The rotor housing of a palm-size drone's motor joins the shaft to the magnets and carries the propeller. In mm above the motor's mounting face:
- The shaft is hardened steel, ground to 1.492. It must turn with the housing without keys or glue.
- A shim on the upper bearing ends at 5.0 and is 2.3 across.
- A steel ring, 11.91 outside, 10.85 inside and 2.1 high, is bonded in from below. It must sit between 2.05 and 4.15, and carries the magnets.
- The stationary coils reach 4.65 high and 4.3 from the axis. They need cooling air.
- The propeller's hub rests on top at 6.4, and its blades sweep just above that height.
- Up to 86,000 rpm unloaded on a full cell, 2.4 mN m and 0.6 N upward.
- 12,000 are needed each year.

At 86,000 rpm the bell must run true, so it is turned from 7075-T6 bar.

The skirt is 12.6 mm outside and 11.95 mm inside: a 0.33 mm wall, backed by the steel ring. A ledge at 4.15 mm stops the ring at its height. The crown is 0.6 mm thick, with its underside at 5.0 mm, so it rests on the shim and passes 0.35 mm over the coils.

A 3.2 mm collar rises to 6.4 mm. It seats the propeller and lengthens the shaft's hole to 1.4 mm. The hole is reamed to 1.475 mm, 0.017 mm under the shaft. That stretches the bore about 1%, past yield, so it grips hard but is pressed only once.

Eight windows let air to the coils and leave spokes 0.9 mm wide. The cutter stops at 4.6 mm, so the rim below stays whole.

The model, in OpenSCAD:

```openscad
// Bell.

$fn = 96;

SHAFT_EDGE = 0.15;
STATOR_Z = 2.05;
SHEET_T = 0.35;
SHEETS = 6;
STATOR_H = SHEETS * SHEET_T;
EDGE = 0.1;
BELL_D = 12.6;
RIM_BORE = 10.8;
SKIRT_BORE = 11.95;
SKIRT_LEAD = 0.05;
SKIRT_Z = 2.05;
RIM_Z = 4.6;
CROWN_UNDER = 5;
CROWN_Z = 5.6;
CROWN_D = 9.2;
SPOKE_END_D = 11.7;
SPOKE_END_Z = 5.15;
COLLAR_D = 3.2;
COLLAR_Z = 6.4;
BELL_BORE = 1.475;  // press fit on the ground shaft
SPOKES = 8;
SPOKE_W = 0.9;
SPOKE_ROOT_R = 0.7;
eps = 0.01;

// The opening between two spokes, about the x axis.
module bell_window() {
    apex = SPOKE_W / 2 / sin(180 / SPOKES);
    half_w = BELL_D / 2 * tan(180 / SPOKES);
    offset(r = SPOKE_ROOT_R) offset(delta = -SPOKE_ROOT_R)
        polygon([[apex, 0], [apex + BELL_D / 2, -half_w], [apex + BELL_D / 2, half_w]]);
}

// The ledge under its rim stops the ring.
module bell() {
    bore = BELL_BORE / 2;
    ring_top = STATOR_Z + STATOR_H;
    difference() {
        rotate_extrude()
            polygon([
                [bore, CROWN_UNDER],
                [CROWN_D / 2, CROWN_UNDER],
                [RIM_BORE / 2, RIM_Z - EDGE],
                [RIM_BORE / 2, ring_top],
                [SKIRT_BORE / 2, ring_top],
                [SKIRT_BORE / 2, SKIRT_Z + SKIRT_LEAD],
                [SKIRT_BORE / 2 + SKIRT_LEAD, SKIRT_Z],
                [BELL_D / 2, SKIRT_Z],
                [BELL_D / 2, RIM_Z + EDGE],
                [SPOKE_END_D / 2, SPOKE_END_Z],
                [CROWN_D / 2, CROWN_Z],
                [COLLAR_D / 2, CROWN_Z],
                [COLLAR_D / 2, COLLAR_Z],
                [bore + SHAFT_EDGE, COLLAR_Z],
                [bore, COLLAR_Z - SHAFT_EDGE]
            ]);
        for (i = [0 : SPOKES - 1])
            rotate([0, 0, (i + 0.5) * 360 / SPOKES])
                translate([0, 0, RIM_Z])
                    linear_extrude(CROWN_Z - RIM_Z + eps)
                        bell_window();
    }
}

bell();
```
